This plate closes a welded foot and takes the column that is bolted onto it at the customer's site.

Datum: the middle of its upper face. The column's flange is 145 x 340 mm and 12 mm thick, with six 13.5 mm holes at x = -52, 0 and 52 and y = -148 and 148. M12 x 25 screws come down through it. Below, two side plates 10 mm thick stand with their outer faces 145 mm apart, and two 10 mm cross ribs are centred at y = -125 and 125. The side plates are welded to this plate; the ribs are welded to the side plates and only bear against it.

It carries 7 kN down. The table drive can also push the column with 1 kN along y, 390 mm above the plate. The inside of the foot is awkward to reach with a spanner. 480 a year, for indoor use.

Because a spanner hardly gets inside the foot, the plate itself is the nut: six M12 threads, cut right through. The screws are 25 mm long and the flange takes 12 mm, so a 12 mm plate gives a full diameter of thread and the tip stands out 1 mm.

The push makes 1 kN x 0.39 m = 390 N m. Over the 296 mm between the screw rows that is 1.3 kN for three screws, before the weight relieves them.

The outline matches the flange, 145 by 340 mm with 4 mm corners, so the joint is flush and the side plates are covered. The threads clear the side plates by 4.5 mm and the ribs by 12 mm. I laser-cut it from S235, which welds readily to the foot, and tap it flat before welding.

CAD program (build123d, mm):

```python
"""Foot top. Its lower face is at z = 0, so the datum, the middle of its upper face, is at z = 12."""

from collections import namedtuple
from build123d import *

Z = Vector(0, 0, 1)
MID = Align.CENTER
MAX = Align.MAX
DOWN = (MID, MID, MAX)
CUT = Mode.SUBTRACT
PITCH = {3: 0.5, 4: 0.7, 5: 0.8, 6: 1, 8: 1.25, 10: 1.5, 12: 1.75, 14: 2, 16: 2}
Holes = namedtuple("Holes", "kind d depth points out through pitch head sink", defaults=(Z, True, None, None, None))


def grid(xs, ys, zs):
    return tuple((x, y, z) for x in xs for y in ys for z in zs)


def pair(half, middle=0):
    return (middle - half, middle + half)


def row(count, pitch):
    return [(k - (count - 1) / 2) * pitch for k in range(count)]


def pitch_of(holes):
    return holes.pitch or PITCH[holes.d]


def pilot_of(holes):
    """Diameter and depth of the drill that goes ahead of a tap or reamer."""
    if holes.kind == "tap":
        return round(holes.d - pitch_of(holes) + 0.01, 1), holes.depth + 3 * pitch_of(holes)
    return round(holes.d - 0.2, 1), holes.depth + 1


FOOT_W = 145
FLANGE_L = 340
FLANGE_T = 12
FOOT_BOLTS = grid(row(3, 52), pair(148), [FLANGE_T])


def facing(point, out):
    """A place whose z axis points out of a face."""
    return Plane(origin=point, z_dir=out).location


def drill(*sets):
    """Cuts sets of holes into the part that is being built."""
    for holes in sets:
        with Locations(*[facing(point, holes.out) for point in holes.points]):
            Cylinder(holes.d / 2, holes.depth, align=DOWN, mode=CUT)
            if holes.kind in ("tap", "ream") and not holes.through:
                d, depth = pilot_of(holes)
                Cylinder(d / 2, depth, align=DOWN, mode=CUT)
            if holes.head:
                Cylinder(holes.head[0] / 2, holes.head[1], align=DOWN, mode=CUT)
            if holes.sink:
                Cone(holes.d / 2, holes.sink / 2, (holes.sink - holes.d) / 2, align=DOWN, mode=CUT)


def plate(width, length, thickness, *holes, corner=0, edge=0):
    with BuildPart() as piece:
        with BuildSketch():
            RectangleRounded(width, length, corner) if corner else Rectangle(width, length)
        extrude(amount=thickness)
        if edge:
            chamfer(piece.edges().group_by(Axis.Z)[-1], edge)
        drill(*holes)
    return piece.part


FOOT_TAPS = Holes("tap", 12, FLANGE_T, FOOT_BOLTS)

result = plate(FOOT_W, FLANGE_L, FLANGE_T, FOOT_TAPS, corner=4)
```
